- One of two jaws that grip an insulated wire, AWG 32 to 14, while its end is stripped and inserted.
- Datum: the gripper's middle on the wire's axis. Y runs along the wire, away from the operator; all places are for the open gripper.
- The gripper's left finger has its top at Z -9, from X -13.5 to -32, Y ±10, with M3 threads at X -24, Y ±6. It closes by 6 mm with 90 N.
- The opposite jaw has a flat pad, meeting this one at X 0, up to Y 7. Its V teeth stand at Y 7 to 11, 17 to 21 and 27 to 31. Closed, they reach 6.8 past the axis.
- Thick wire must be centred in height and side; thin wire must not be kinked.
- Nothing may stand beyond Y 36.
- Millions of cycles; copper and PVC dust. 150 a year.

Teeth that pass between those of the other jaw can centre any wire, because their V's close past each other. The gaps there are 6 mm wide, so this jaw gets two teeth of 4 mm, at Y 12 to 16 and 22 to 26, with 1 mm clear on each side. Each V reaches 7 mm below the axis and 4 above, to lift or press a stray wire to the middle.

Between such teeth a thin wire would bend. On the operator's side I therefore add a flat pad 16 mm long, which stands 0.2 mm proud of the V's roots and clamps a thin wire first.

The spine behind the teeth starts at X -13.5. Closed, it clears the opposite teeth by 0.7 mm. A 5 mm foot is screwed to the finger and tapers along the spine to its tip, to support the teeth that overhang the finger.

Wear decides the material: O1 tool steel, milled from three sides and hardened.

The part in OpenSCAD (millimetres):

```openscad
// Left jaw.

$fn = 96;
eps = 0.01;

CLEARANCE_3 = 3.4;
JAW_STROKE = 6;
GRIPPER_W = 64;
FINGER_TOP = -9;
JAW_L = 31;
JAW_W = 20;
JAW_FOOT = 5;
JAW_TOP = 6;
JAW_SPINE = [13.5, 18];
JAW_HOLES = [[24, -6], [24, 6]];
TOOTH_W = 4;
TOOTH_PITCH = 10;
JAW_HORNS = [7, 4];  // the teeth interleave; their V reaches so far below and above the wire
PAD_PROUD = 0.2;  // flat pads face each other, proud of the V's roots: they clamp a thin wire before the teeth can kink it
VEE_ROOT = JAW_STROKE + PAD_PROUD;
TEETH_END = JAW_L - 2 * TOOTH_PITCH - TOOTH_W;
TOOTH_GAP = TOOTH_PITCH / 2 - TOOTH_W;

teeth = [1, 3];
pad_end = TEETH_END - TOOTH_GAP;

below = JAW_HORNS[0];
above = JAW_HORNS[1];
inside = JAW_SPINE[0];
outside = JAW_SPINE[1];
root = VEE_ROOT;
foot = FINGER_TOP + JAW_FOOT;

module spine() {
    translate([inside, -JAW_W / 2, FINGER_TOP])
        cube([outside - inside, JAW_L + JAW_W / 2, JAW_TOP - FINGER_TOP]);
}

module foot_plate() {
    translate([0, 0, FINGER_TOP])
        linear_extrude(JAW_FOOT)
            polygon([
                [outside, -JAW_W / 2],
                [GRIPPER_W / 2, -JAW_W / 2],
                [GRIPPER_W / 2, JAW_W / 2],
                [outside, JAW_L]
            ]);
}

module pad() {
    translate([JAW_STROKE, -JAW_W / 2, FINGER_TOP])
        cube([inside - JAW_STROKE, pad_end + JAW_W / 2, JAW_TOP - FINGER_TOP]);
}

// A tooth that ends at y = end.
module tooth(end) {
    translate([0, end, 0])
        rotate([90, 0, 0])
            linear_extrude(TOOTH_W)
                polygon([
                    [inside, FINGER_TOP],
                    [inside, JAW_TOP],
                    [root - above, JAW_TOP],
                    [root - above, above],
                    [root, 0],
                    [root - below, -below],
                    [root - below, FINGER_TOP]
                ]);
}

mirror([1, 0, 0])
    difference() {
        union() {
            spine();
            foot_plate();
            pad();
            for (k = teeth)
                tooth(JAW_L - k * TOOTH_PITCH / 2);
        }
        for (spot = JAW_HOLES)
            translate([spot[0], spot[1], FINGER_TOP - eps])
                cylinder(d = CLEARANCE_3, h = JAW_FOOT + 2 * eps);
    }
```
